A robot waitress's uniform has a raised yoke that widens from the chest up to the shoulders, purely for looks, 200 a year. It lies on the front of a fixed torso shell whose depth ahead of the neck's axis is about 113 mm at 1,114 mm above the floor, 106 at 1,140, 89 at 1,180, 73 at 1,202 and 63 at 1,212, where it turns over into the shoulders. A scarf round the neck hides everything within 74 mm of the axis, and guests may touch the yoke.

The yoke has to hug a surface that turns from upright to nearly level and curves sideways as well. Formed sheet would need its own tool and then a trim along an edge that twists in space. Sintered nylon comes out with its outline finished, and 200 a year is a fair number for printing. Filling and painting hide the grain.

It is an even 1.5 mm thick, as it carries nothing and the shell backs it, and 0.2 mm is left beneath for adhesive. From the front it is 152 mm wide at its lower edge, 1,114 mm up, and widens toward 172 mm, with 12 mm corners below.

The edges end where they won't be noticed: at the back on top of the shoulders, 48 mm ahead of the neck's axis, and round the neck at 66 mm radius, 8 mm under the scarf. They leave the printer sharp, down to about 45° at the front of the neck, and guests may touch them. All outer edges and the two rear corners are therefore rounded to 0.5 mm, into the nylon, when the filler is sanded and before painting; filling and sanding would reshape a printed rounding anyway. It takes 0.8 mm off the tip of the 45° edge, which stays under the scarf.

The part in CadQuery (millimetres):

```python
"""Chest plate. A yoke that widens up to the shoulders. It is drawn without its lean of 35 degrees, as it stands in the printer.
The origin lies on the neck's axis, 1,114 mm above the floor, and -y is the front.
All outer edges and the two rear corners are rounded to 0.5 mm when the filler is sanded, before painting."""

import math
import cadquery as cq

X, Y, Z = cq.Vector(1, 0, 0), cq.Vector(0, 1, 0), cq.Vector(0, 0, 1)
GLUE = 0.2
ARCH_POINTS = 21
DRAFT = 2
COLLAR_TOP = 1232
TORSO_ROWS = [  # z, half width, depth to the front and to the back, fullness
    (874, 127, 99, 99, 2), (900, 131, 102, 100, 2), (960, 142, 110, 100, 2.3), (1025, 150, 118, 100, 2.6), (1080, 153, 118, 100, 2.7),
    (1140, 160, 106, 95, 2.7), (1180, 157, 89, 83, 2.6), (1202, 145, 73, 71, 2.5), (1212, 122, 63, 62, 2.3), (1216, 84, 58, 58, 2.1),
    (1221, 62, 56, 56, 2), (1230, 55, 55, 55, 2), (1244, 54, 54, 54, 2)]
CHEST_PLATE, CHEST_PLATE_Z, CHEST_PLATE_T, CHEST_PLATE_CORNER = (152, 172), (1114, 1225), 1.5, 12  # at its lower edge and above the shoulders
CHEST_PLATE_BACK, CHEST_PLATE_NECK, CHEST_PLATE_LEAN = 48, 66, 35  # it ends on top of the shoulders and under the scarf


def flowing(rows, count, span):
    """Rows at even steps, on curves that pass through the given ones and never overshoot; the first span figures of a row are lengths."""
    steps = [math.dist(a[:span], b[:span]) for a, b in zip(rows, rows[1:])]
    rates = [[(v - u) / h for u, v in zip(a, b)] for a, b, h in zip(rows, rows[1:], steps)]
    slopes = [rates[0], *([2 * p * q / (p + q) if p * q > 0 else 0 for p, q in zip(a, b)] for a, b in zip(rates, rates[1:])), rates[-1]]
    out = []
    for i in range(count):
        s, k = i * sum(steps) / (count - 1), 0
        while k < len(steps) - 1 and s > steps[k]:
            s, k = s - steps[k], k + 1
        t, h = s / steps[k], steps[k]
        out.append([(1 + 2 * t) * (1 - t) ** 2 * a + t * (1 - t) ** 2 * h * p + t * t * (3 - 2 * t) * b + t * t * (t - 1) * h * q
                    for a, b, p, q in zip(rows[k], rows[k + 1], slopes[k], slopes[k + 1])])
    return out


def arch(centre, across, out, full):
    """Points of half a section, from -across over out to +across. full: 2 is an ellipse, 3 fuller. The sides lean in by the draft."""
    points = []
    for k in range(ARCH_POINTS):
        c, s = -math.cos(k * math.pi / (ARCH_POINTS - 1)), math.sin(k * math.pi / (ARCH_POINTS - 1))
        r = (abs(c) ** full + abs(s) ** full) ** (-1 / full)
        lean = math.tan(math.radians(DRAFT)) * r * s * (1 - r * s) * out.Length / across.Length
        points.append(centre + across * (r * c * (1 - lean)) + out * (r * s))
    return points


def half_body(arches, inset, past):
    """The solid lofted through arches, its skin moved in by inset and carried on by past beyond the parting plane."""
    pull = (arches[0][ARCH_POINTS // 2] - (arches[0][0] + arches[0][-1]) * 0.5).normalized()
    last, wires = len(arches) - 1, []
    hand = math.copysign(1, (arches[1][0] - arches[0][0]).cross(arches[0][-1] - arches[0][0]).dot(pull))
    for i, row in enumerate(arches):
        points = []
        for k, point in enumerate(row):
            along = arches[min(i + 1, last)][k] - arches[max(i - 1, 0)][k]
            around = row[k + 1] - row[k - 1] if 0 < k < ARCH_POINTS - 1 else pull * (1 if k == 0 else -1)
            move = along.cross(around).normalized() * (-hand * inset)
            if i in (0, last):
                normal = (row[-1] - row[0]).cross(pull).normalized()
                move = move - normal * move.dot(normal)
            points.append(point + move)
        flare = (row[-1] - row[0]).normalized() * (past * math.tan(math.radians(DRAFT)))
        feet = [points[-1], points[-1] - pull * past + flare, points[0] - pull * past - flare, points[0]]
        wires.append(cq.Wire.assembleEdges([
            cq.Edge.makeSpline(points, parameters=list(range(ARCH_POINTS))),
            *(cq.Edge.makeLine(p, q) for p, q in zip(feet, feet[1:]))]))
    return cq.Solid.makeLoft(wires)


PAST = 12  # how far bodies and forming tools run on beyond a parting plane
FAR = 400  # outside every shell


def torso_body(inset):
    rows = flowing(TORSO_ROWS, 44, 2)
    body = half_body([arch(Z * z, X * a, Y * -front, n) for z, a, front, _, n in rows], inset, PAST + inset)
    return cq.Workplane(obj=body)


YOKE_PLACE = cq.Location((0, 0, CHEST_PLATE_Z[0]), (1, 0, 0), -CHEST_PLATE_LEAN)

low, high = ((wide / 2, z) for wide, z in zip(CHEST_PLATE, CHEST_PLATE_Z))
yoke = (
    cq.Workplane("XZ", origin=(0, -CHEST_PLATE_BACK, 0))
    .polyline([low, high, (-high[0], high[1]), (-low[0], low[1])])
    .close()
    .extrude(FAR - CHEST_PLATE_BACK)
    .edges("|Y")
    .edges("<Z")
    .fillet(CHEST_PLATE_CORNER)
    .cut(cq.Workplane("XY").circle(CHEST_PLATE_NECK).extrude(COLLAR_TOP))
    .intersect(torso_body(-GLUE - CHEST_PLATE_T))
    .cut(torso_body(-GLUE))
)

result = cq.Workplane(obj=yoke.val().moved(YOKE_PLACE.inverse))
```
